- Connects a pneumatic cylinder's rod to the arm of a sliding door leaf. Two are used on each rod, one from each side of the arm; the machine has two rods.
- The rod ends in an M10 × 1.25 thread, 21 mm long. The arm's middle stands 12 mm from the thread's inner end when the leaf is shut.
- The arm is a steel plate 8 mm thick with a 24 mm hole.
- Cylinder and leaf have separate guides. The rod must be free to shift 4 mm every way across the hole, and must not be bent.
- Along the rod there should be hardly any play, and the leaf's shut position must be adjustable.
- Force: 0.6 MPa × 491 mm² = 295 N to open, 74 N to shut, at 200 mm/s.
- Stands above a wash chamber in a cleanroom, so it must not rust.
- 120 a year.

Nuts tightened on the arm would clamp it and force the rod to follow every error of the leaf's rail. These bushes tighten against each other instead, neck to neck inside the hole.

Each neck is 4.1 mm long, so the pair keeps its flanges 8.2 mm apart. The 8 mm arm has 0.2 mm of play and can slide sideways. The neck is 16 mm across in a 24 mm hole, which gives the 4 mm of float.

The flange is 38 mm across. With the rod fully to one side it still laps the hole's edge by 19 − 4 − 12 = 3 mm, so it cannot slip through.

A bush is 8.6 mm long, almost seven turns of thread. Two take up 17.2 of the rod's 21 mm, and the remaining 3.8 mm is there to set the shut position: 12 − 8.6 = 3.4 mm toward the cylinder, and 0.4 mm away from it. Further out, the outer bush overhangs the rod's end; 2 mm of overhang still leaves it five turns.

Two 4 mm holes in the flange take a pin spanner, so the 4.5 mm flange can stay thin and round. I turn the bushes from 316L bar, which does not rust here.

The part in FreeCAD (millimetres):

```python
"""Rod bush."""

import math
import FreeCAD as App
import Part
from FreeCAD import Vector

HANGER_T = 8
BUSH_NECK, BUSH_FLANGE, BUSH_HOLES = (16, HANGER_T / 2 + 0.1), (38, 4.5), (14.5, 2)  # diameter and length of neck and flange; radius and count of the holes for a pin spanner
BUSH_L = BUSH_NECK[1] + BUSH_FLANGE[1]


def polar(r, angle):
    return r * math.cos(math.radians(angle)), r * math.sin(math.radians(angle))


def circle_of(r, count, start=0):
    return [polar(r, start + 360 * k / count) for k in range(count)]


def round_bar(d, zs, point=(0, 0)):
    return Part.makeCylinder(d / 2, zs[1] - zs[0], Vector(*point, zs[0]))


def make_rod_bush():
    # two, locked neck to neck on the rod, set the leaf's shut place and push its arm without clamping it
    neck = round_bar(BUSH_NECK[0], (0, BUSH_NECK[1]))
    flange = round_bar(BUSH_FLANGE[0], (BUSH_NECK[1], BUSH_L))
    bores = [round_bar(10, (0, BUSH_L))]
    bores += [round_bar(4, (0, BUSH_L), point) for point in circle_of(*BUSH_HOLES)]
    return neck.fuse(flange).cut(bores).removeSplitter()


result = make_rod_bush()
Part.show(result)
```
